The rear end of a servo motor holds bearing, brake, encoder and cable outlets. Datum: shaft axis, y up; z from the mounting face.
- Stator tube: 127 round, bore 122, face z = 100.5; M5 tie screws at (−33.5, 58) and quarter turns, entering 6.8.
- Bearing 47 x 14, shielded, from z = 140, 350 N; spring room 2.5 behind.
- Brake: 90 diameter, seat z = 137, 47 spigot entering the bearing seat by 1.5, 8 N m; M4 screws from behind, radius 33, at 60, 120, 240, 300 degrees.
- Encoder: face z = 160, two M3 at radius 33, 0 and 180 degrees; no brake dust.
- Encoder cover: bore 82, 6 deep; four M4 at radius 51, 45 degrees.
- Connector lid: y = 68, 47 wide, z = 100.5 to 156, gasket inside a 1.5 rim; M3 at x ±13, z 105 and 131; x ±20, z 142 and 151.5.
- Lead openings at z = 118 and 145; M4 earth screw x 10, z 141.
- IP65; 130 wide; 20,000 yearly.

So many seats on one piece call for a casting. I make it a die-cast A380 cup, parted at its joint face. A slide from above forms the two cable wells in the connector block.

The end wall is 3.5 mm thick and separates brake from encoder; the shielded bearing covers its 34 mm hole for the shaft. A 55 mm boss on it holds the bearing, with 4 mm of metal round the ring. Six posts at radius 33 stand on the same wall. Four pass the brake's screws, and two give the encoder's M3 threads the depth that the wall lacks. Boss and posts end at z = 137, so one turned face seats the brake.

The front spigot and the bearing seat open the same way, so they can be turned in one chucking. Spigots at both ends carry O-rings.

The body narrows to a cone behind z = 136. Thirteen fins a side, 3.1 mm thick at z = 136 and 2.3 mm at the rear face, fill the space it leaves and lie along the die's pull. A ledge in the rear well carries the earth screw on a bare spot face.

The model, in CadQuery:

```python
"""Rear housing."""

import cadquery as cq
from math import cos, radians, sin, sqrt, tan

STOCK = 0.5  # on the machined faces of castings
LEAD_IN = 0.5
CLEAR_M3, CLEAR_M4 = 3.4, 4.5
FLANGE = 130
TIE_AT = (-33.5, 58)
TIE_THREAD = 5
INNER_RIB_W = 3
BODY_D = 127
BODY_REAR = 100.5
FIN_TIP = 64.5
FIN_GROUP_W = 10
STATOR_BORE = 122
SPIGOT_L, SPIGOT_PLAY, ROOM_D = 6, 0.02, 114.6
GROOVE_W = 2.15
GROOVE_DEPTH = 1.15
CONE_START, REAR_FACE, CONE_START_D, REAR_FACE_D = 136, 160, 126, 116
REAR_FINS, REAR_FIN_PITCH, REAR_FIN_T = 13, 6, 3
LUG_END = 113
BLOCK_W, BLOCK_END, BLOCK_DRAFT = 47, 156, 0.7
BLOCK_TOP = 68
BASE_CORNER = 2
BASE_SCREW_X = 20
BASE_SCREW_Z = (142, 151.5)
POWER_Z = 118
POWER_PITCH = 26
POWER_WELL_D = 24
BASE_RIM = 1.5
GASKET_LAND = 3
WELL_FLOOR = 48
CORING_X, CORING_Z, CORING_W, CORING_L, CORING_FLOOR = 18.5, 132.5, 3.6, 7, 59
EARTH_X, EARTH_FACE, EARTH_Z, EARTH_SPOT, LEDGE_EDGE = 10, 62, 141, 9, 5.8  # a ledge in the rear well
END_WALL, REAR_BOSS_D, TAIL_HOLE_D = 156.5, 55, 34
POST_R, POST_D = 33, 8  # six posts on the end wall
BRAKE_POSTS, TETHER_POSTS = (60, 120, 240, 300), (0, 180)
REGISTER_D, REGISTER_BORE, REGISTER_L, REGISTER_PLAY = 82, 75.5, 5.5, 0.1
COVER_SCREW_R, COVER_BOSS_START = 51, 145
REAR_BEARING = (20, 47, 14, 28.6)
SEAT_OVER = 0.02
BRAKE_SEAT = 137
REAR_RING_Z = BODY_REAR - 2.5
COVER_RING_Z = REAR_FACE + 2.3
REAR_SEAT_D = REAR_BEARING[1] + SEAT_OVER
BLOCK_L = BLOCK_END - BODY_REAR
BASE_SCREWS = [(side * BASE_SCREW_X, POWER_Z - z) for z in BASE_SCREW_Z for side in (1, -1)]
RECESS_W = BLOCK_W - 2 * BASE_RIM


def turn(point, angle):
    a = radians(angle)
    return point[0] * cos(a) - point[1] * sin(a), point[0] * sin(a) + point[1] * cos(a)


def polar(radius, angle):
    return turn((radius, 0), angle)


def four(point):
    return [turn(point, a) for a in (0, 90, 180, 270)]


def square(pitch):
    return four((pitch / 2, pitch / 2))


def level(z):
    return cq.Plane((0, 0, z), (1, 0, 0), (0, 0, 1))


def deck(x, height, z):
    """A plane that faces up, on top of the motor."""
    return cq.Plane((x, height, z), (1, 0, 0), (0, 1, 0))


def profile(*points):
    """A closed outline; a point's third number rounds that corner."""
    corners = [p[:2] for p in points]
    outline = cq.Sketch().polygon(corners + corners[:1])
    for x, y, radius in (p for p in points if len(p) > 2):
        outline = outline.reset().vertices(cq.selectors.NearestToPointSelector((x, y, 0))).fillet(radius)
    return outline.reset()


def revolved(*points):
    """A profile of radii and heights, turned about the motor's axis."""
    return cq.Workplane("XZ").placeSketch(profile(*points)).revolve(360, (0, 0, 0), (0, 1, 0))


def rounded(width, height, radius):
    return cq.Sketch().rect(width, height).vertices().fillet(radius).reset()


def drafted(outline, plane, depth, taper):
    """Prisms that go down from a sketch on the plane and narrow with the depth."""
    prisms = []
    for face in outline.reset().faces().vals():
        mouth = face.outerWire()
        floor = mouth.offset2D(-depth * tan(radians(taper)), "intersection")[0].moved(cq.Location((0, 0, -depth)))
        prisms.append(cq.Solid.makeLoft([mouth, floor], True).moved(cq.Location(plane)))
    return cq.Workplane(obj=cq.Compound.makeCompound(prisms))


def around(tool, count, start=0):
    """Copies of a tool about the motor's axis."""
    copies = [tool.val().rotate((0, 0, 0), (0, 0, 1), start + i * 360 / count) for i in range(count)]
    return cq.Workplane(obj=cq.Compound.makeCompound(copies))


def placed(tool, plane, points):
    """Copies of a tool at points of a plane."""
    return cq.Workplane(plane).pushPoints(points).eachpoint(lambda loc: tool.moved(loc), True)


def blind_hole(thread, depth, drill, drilled):
    """A blind tapped hole from z = 0 down, with the drill's point."""
    return revolved((0, 0), (thread / 2, 0), (thread / 2, -depth), (drill / 2, -depth), (drill / 2, -drilled), (0, -drilled - drill / 2 * tan(radians(20)))).val()


HOLE_M4 = (4, 9.5, 3.3, 11.5)
HOLE_M3 = (3, 7, 2.5, 8)
BLOCK_HOLE = (3, 8.8, 2.5, 9.7)
TIE_TAP = (TIE_THREAD, 8.4, 4.2, 9.7)
COVER_SCREWS = four(polar(COVER_SCREW_R, 45))
BRAKE_SCREWS, TETHER_SCREWS = ([polar(POST_R, a) for a in angles] for angles in (BRAKE_POSTS, TETHER_POSTS))


def spigot(bore, face, ring, length, play=SPIGOT_PLAY):
    """Outline of a spigot from its joint face to its end, with the O-ring's groove and a lead-in."""
    r, root, end, sign = (bore - play) / 2, bore / 2 - GROOVE_DEPTH, face + length, length / abs(length)
    near, far = ring - sign * GROOVE_W / 2, ring + sign * GROOVE_W / 2
    return [(r, face), (r, near), (root, near), (root, far), (r, far), (r, end - sign * LEAD_IN), (r - LEAD_IN, end)]


REAR_SPIGOT = spigot(STATOR_BORE, BODY_REAR, REAR_RING_Z, -SPIGOT_L)
COVER_SPIGOT = spigot(REGISTER_D, REAR_FACE, COVER_RING_Z, REGISTER_L, REGISTER_PLAY)
REAR_BORE = [(POST_R + POST_D, BRAKE_SEAT), (REAR_SEAT_D / 2 + LEAD_IN, BRAKE_SEAT), (REAR_SEAT_D / 2, BRAKE_SEAT + LEAD_IN), (REAR_SEAT_D / 2, END_WALL), (TAIL_HOLE_D / 2, END_WALL), (TAIL_HOLE_D / 2, REAR_FACE + 1)]


def rear_wells():
    """The two cable wells in the connector block, which a slide forms from above. They leave the gasket its land beside every screw."""
    keep, mouth = CLEAR_M3 / 2 + GASKET_LAND, BLOCK_TOP + 1.2
    front, rear = POWER_Z + POWER_PITCH / 2 + keep, BLOCK_END - BASE_RIM - GASKET_LAND
    r = POWER_WELL_D / 2
    power = (
        rounded(RECESS_W - 2 * GASKET_LAND, POWER_PITCH - 2 * keep, 2)
        .circle(r)
        .clean()
        .vertices(cq.selectors.BoxSelector((-r, -r, -1), (r, r, 1)))
        .fillet(3)
    )
    signal = rounded(2 * (BASE_SCREW_X - keep), rear - front, 2)
    wells = drafted(power, deck(0, mouth, POWER_Z), mouth - WELL_FLOOR, 2)
    wells = wells.union(drafted(signal, deck(0, mouth, (front + rear) / 2), mouth - WELL_FLOOR, 2))
    # The ledge for the earth screw
    ledge = (
        cq.Workplane(level(front - 1))
        .polyline([(LEDGE_EDGE - 0.7, WELL_FLOOR - 1), (BLOCK_W, WELL_FLOOR - 1), (BLOCK_W, EARTH_FACE + STOCK), (LEDGE_EDGE, EARTH_FACE + STOCK)])
        .close()
        .extrude(rear - front + 2)
    )
    # Blind pockets core the thick places between the wells
    coring = cq.Sketch().push([(-CORING_X, 0), (CORING_X, 0)]).slot(CORING_L - CORING_W, CORING_W, angle=90)
    return wells.cut(ledge).union(drafted(coring, deck(0, mouth, CORING_Z), mouth - CORING_FLOOR, 2.5))


def rear_room():
    """The room for the brake, round the bearing boss with its posts and ribs."""
    tip, seat, room, boss, bore = BODY_REAR - SPIGOT_L - STOCK, BRAKE_SEAT - STOCK, ROOM_D / 2, REAR_BOSS_D / 2, REAR_BEARING[1] / 2
    inside = revolved((0, tip - 1), (room + 0.3, tip - 1), (room - 0.4, CONE_START, 20), (REAR_FACE_D / 2 - 3.5, END_WALL, 2), (boss + 0.8, END_WALL, 2), (boss, seat), (bore - 0.3, seat), (bore - 0.9, END_WALL - STOCK, 0.8),
                      (TAIL_HOLE_D / 2 - 0.3, END_WALL - STOCK), (TAIL_HOLE_D / 2 - 0.6, REAR_FACE + STOCK), (0, REAR_FACE + STOCK))
    # Under the connector block the room doesn't narrow, which keeps the block's corners thin
    r = room - 0.4
    side = sqrt(r**2 - BASE_SCREW_X**2)
    inside = inside.union(
        cq.Workplane(level(CONE_START - 4))
        .moveTo(-BASE_SCREW_X, room - 10)
        .lineTo(BASE_SCREW_X, room - 10)
        .lineTo(BASE_SCREW_X, side)
        .threePointArc((0, r), (-BASE_SCREW_X, side))
        .close()
        .extrude(BLOCK_END - CONE_START, taper=0.8)
    )
    top = level(END_WALL + 1)
    web, rib = POST_R - boss + 2, room - POST_R + 2
    post = (
        cq.Sketch()
        .push([(POST_R, 0)])
        .circle(POST_D / 2 + 0.5)
        .reset()
        .push([(POST_R - web / 2, 0)])
        .rect(web, 5)
        .reset()
        .clean()
    )
    inside = inside.cut(around(drafted(post, top, END_WALL + 1 - seat, 1.5), 6))
    ribs = cq.Sketch().push([(POST_R + rib / 2, 0)]).rect(rib, INNER_RIB_W + 0.4)
    inside = inside.cut(around(drafted(ribs, top, 7, 3), 6))
    # Bosses for the cover's screws
    bosses = cq.Sketch().push([(COVER_SCREW_R + 6, 0)]).slot(12, POST_D + 0.2)
    return inside.cut(around(drafted(bosses, top, END_WALL + 1 - COVER_BOSS_START, 3), 4, 45))


def rear_blank():
    """The rear housing before the slide enters: a cup, parted at the joint face."""
    face, end, tip = BODY_REAR - STOCK, REAR_FACE + STOCK, BODY_REAR - SPIGOT_L - STOCK
    body, cone, ring_end = BODY_D / 2, CONE_START_D / 2, REAR_FACE + REGISTER_L + STOCK
    slope = (body - cone) / (CONE_START - face)
    fins = (
        cq.Workplane(level(CONE_START - 2))
        .rarray(1, REAR_FIN_PITCH, 1, REAR_FINS)
        .rect(2 * BODY_D, REAR_FIN_T + 0.2)
        .extrude(end - CONE_START + 4, taper=1)
    )
    flutes = revolved((cone + 0.2, CONE_START - 1), (REAR_FACE_D / 2 - 0.3, end + 1), (body + 2, end + 1), (body + 2, CONE_START - 1)).cut(fins)
    block = (
        cq.Workplane("XY", origin=(0, BLOCK_TOP + 1 - 25 / 2, face))
        .rect(BLOCK_W + 0.6, 25)
        .extrude(BLOCK_END - face, taper=BLOCK_DRAFT)
        .faces(">Z")
        .edges("|Y")
        .fillet(BASE_CORNER)
    )
    lug = (
        cq.Workplane("XY", origin=(TIE_AT[0], FIN_TIP - 10, face))
        .placeSketch(rounded(FIN_GROUP_W + 0.4, 20, 3.2))
        .extrude(LUG_END - face, taper=1.5)
        .faces(">Z")
        .edges()
        .fillet(2)
    )
    cup = revolved((0, tip), (STATOR_BORE / 2 + 0.3, tip), (STATOR_BORE / 2 + 0.6, face), (body, face), (body - slope * (end - face), end, 1.5), (REGISTER_D / 2 + 0.6, end, 0.6), (REGISTER_D / 2 + 0.3, ring_end),
                   (REGISTER_BORE / 2 - 0.3, ring_end), (REGISTER_BORE / 2 - 0.7, end, 0.6), (0, end))
    cup = cup.cut(flutes).union(block).union(around(lug, 4)).cut(rear_room())
    # Cored leads of the tapped holes
    tie_lead = cq.Solid.makeCone(1.8, 1.3, TIE_TAP[3])
    cover_lead = cq.Solid.makeCone(1.05, 1.45, 7, cq.Vector(0, 0, -7))
    return cup.cut(placed(tie_lead, level(face), four(TIE_AT))).cut(placed(cover_lead, level(end), COVER_SCREWS))


far, tip = FLANGE, BODY_REAR - SPIGOT_L
ring_end = REAR_FACE + REGISTER_L
housing = rear_blank().cut(rear_wells())
housing = housing.cut(revolved((far, BODY_REAR), *REAR_SPIGOT, (0, tip), (0, tip - 2), (far, tip - 2)))
# Brake seat and bearing seat
housing = housing.cut(revolved((0, BRAKE_SEAT - 2), (POST_R + POST_D, BRAKE_SEAT - 2), *REAR_BORE, (0, REAR_FACE + 1)))
# Register for the cover and seat for the encoder
housing = housing.cut(revolved((far, REAR_FACE), *COVER_SPIGOT, (REGISTER_BORE / 2, ring_end), (REGISTER_BORE / 2, REAR_FACE), (0, REAR_FACE), (0, ring_end + 2), (far, ring_end + 2)))
# Seat for the connector lid
lid = deck(0, BLOCK_TOP, POWER_Z)
housing = housing.cut(cq.Workplane(lid).box(2 * BLOCK_W, 2 * BLOCK_L, 3, centered=(True, True, False)))
housing = housing.cut(placed(blind_hole(*BLOCK_HOLE), lid, square(POWER_PITCH) + BASE_SCREWS))
tie_hole = blind_hole(*TIE_TAP).rotate((0, 0, 0), (1, 0, 0), 180)
housing = housing.cut(placed(tie_hole, level(BODY_REAR), four(TIE_AT)))
housing = housing.cut(placed(blind_hole(*HOLE_M4), level(REAR_FACE), COVER_SCREWS))
housing = housing.cut(placed(blind_hole(*HOLE_M3), level(REAR_FACE), TETHER_SCREWS))
housing = housing.cut(cq.Workplane(level(BRAKE_SEAT)).pushPoints(BRAKE_SCREWS).circle(CLEAR_M4 / 2).extrude(REAR_FACE - BRAKE_SEAT))
# Bare spot face and thread for the earth screw
earth = deck(EARTH_X, EARTH_FACE, EARTH_Z)
housing = housing.cut(cq.Workplane(earth).circle(EARTH_SPOT / 2).extrude(2 * STOCK))
housing = housing.cut(cq.Workplane(earth).circle(HOLE_M4[0] / 2).extrude(-HOLE_M4[1]))

result = housing
```
